An encoder magnet, a disc 6 across and 2.5 thick, has to turn with a servo motor's steel shaft at up to 3,000 rpm. Please design what holds it.

Measure from the shaft's rear end face. That face is 12 across, flush with a ball bearing's inner ring, and has an M5 thread 8.5 deep on its axis. The sensor board's near face lies 7.5 behind it, with the sensor on the far side of the board. The magnet should end 2 to 3 mm from the board, centred, and its field must not be drawn away into steel. The bell round it is bored 20.

It gets to about 100 °C there. The magnet is glued in. 400 a year.

Steel round the magnet would short its field, so the holder is brass C360, which also turns cleanly in small sizes.

The body is 10 across and 5 long. That puts the magnet's face 2.5 from the board, and 2.5 of brass stays between the magnet and the steel shaft. At 10 across it sits wholly on the shaft's end and can't rub the bearing.

The magnet drops flush into a pocket 6.05 across and 2.5 deep, with a 0.3 lead-in for the glue. The small clearance keeps it close to the axis.

An M5 stud, 7 long, screws into the shaft without reaching the bottom of its thread. The first 1.5 mm is relieved to 3.8, so the shoulder pulls up square. Two flats, 8 apart, take a spanner.

Tightening alone wouldn't lock the stud. Tightened to 1.5 N m, its 1.5 neck stretches by only 0.002, and at 100 °C brass outgrows steel by 0.001 over that length, so about half the grip goes. If the holder works loose, the magnet slips round and the motor gets a false angle. So the stud is screwed in with medium-strength threadlocker, good for 150 °C: one drop in the shaft's thread, with both threads free of oil.

The model, in CadQuery:

```python
"""Magnet holder. Its origin is the middle of the end that holds the magnet, and Z points into the shaft, whose rear end face lies at z = 5."""

import cadquery as cq

HOLDER_D = 10
HOLDER_L = 5
HOLDER_STUD = 7  # screwed in with medium-strength threadlocker, good for 150 C
HOLDER_FLATS = 8
MAGNET = (6, 2.5)

LENGTH = HOLDER_L + HOLDER_STUD
HEAD_R = HOLDER_D / 2
STUD_R = 5 / 2
UNDERCUT_R = 3.8 / 2
UNDERCUT_L = 1.5
POCKET_R = (MAGNET[0] + 0.05) / 2
HEAD_EDGE = 0.3
STUD_EDGE = 0.6

# Half section (radius, z), with the edge breaks drawn in
section = [
    (POCKET_R + HEAD_EDGE, 0),
    (HEAD_R - HEAD_EDGE, 0),
    (HEAD_R, HEAD_EDGE),
    (HEAD_R, HOLDER_L),
    (UNDERCUT_R, HOLDER_L),
    (UNDERCUT_R, HOLDER_L + UNDERCUT_L),
    (STUD_R, HOLDER_L + UNDERCUT_L),
    (STUD_R, LENGTH - STUD_EDGE),
    (STUD_R - STUD_EDGE, LENGTH),
    (0, LENGTH),
    (0, MAGNET[1]),
    (POCKET_R, MAGNET[1]),
    (POCKET_R, HEAD_EDGE),
]

holder = cq.Workplane("XZ").polyline(section).close().revolve(360, (0, 0, 0), (0, 1, 0))
flats = cq.Workplane("XY").box(HOLDER_D, HOLDER_FLATS, LENGTH, centered=(True, True, False))

result = holder.intersect(flats)
```
